The outer wall of an ion source does two jobs: it closes the space between base and front plate, and it leads the magnet's flux back from one to the other.

- It stands between two shoulders, 134 mm apart and 140 mm across. It may not stand out beyond them.
- At each end a spigot of 136.9 mm locates it, 11 mm high at the base and 2.5 mm at the front.
- The widest piece inside is 135 mm across, and earthed like the wall.
- Flux: up to 0.35 mWb. Stay below 1 T.
- Cold, two spring washers clamp it endwise with 440 N in all. Hot, the tie rods outgrow it and their shoulders carry the front plate, so that only the spigots hold it.
- It radiates much of the source's heat and reaches about 460 °C, in high vacuum. Metal deposits settle on it and should cling.
- Mass: 0.8 kg at most.
- 150 a year, without special tooling.

Carrying flux at 460 °C without rusting or outgassing points to ferritic stainless steel, so I choose 430.

The flux sets the wall. At 1.2 mm the section is π × 138.8 × 1.2 = 523 mm², and 0.35 mWb gives 0.67 T. The clamp load is no issue: 440 N on the same section is under 1 MPa. The mass is about 0.54 kg.

A plain cylinder of one thickness can be made from a laser-cut blank, rolled and butt-welded along one seam. That needs no tooling. The spigots do the locating, so the wall has no steps, flanges or holes.

The bore is 137.6 mm, 0.7 mm larger than the spigots, which leaves a rolled and welded tube some room to be out of round. It clears the 135 mm piece inside by 1.3 mm all round. The surface is bead blasted so that deposits hold.

The part in FreeCAD (millimetres):

```python
"""Shell. Returns the flux from the front plate (the pole piece) to the base (the plug)."""

import FreeCAD as App
import Part
from FreeCAD import Vector

DIA, HEIGHT = 140, 164
SOCKET_T, PLUG_RIM = 12.5, 14
SHELL_WALL = 1.2
SEAM = 0.1
POLE_RIM = 3.5
SHELL_Z = SOCKET_T + PLUG_RIM
SHELL_H = HEIGHT - POLE_RIM - SHELL_Z

shell = Part.makeCylinder(DIA / 2, SHELL_H)
shell = shell.cut(Part.makeCylinder(DIA / 2 - SHELL_WALL, SHELL_H))
# the butt-welded seam, lengthwise on the +Y side, is drawn as a slit
slit = Part.makeBox(SEAM, 4 * SHELL_WALL, SHELL_H, Vector(-SEAM / 2, DIA / 2 - 2 * SHELL_WALL, 0))
shell = shell.cut(slit)

result = shell
Part.show(result)
```
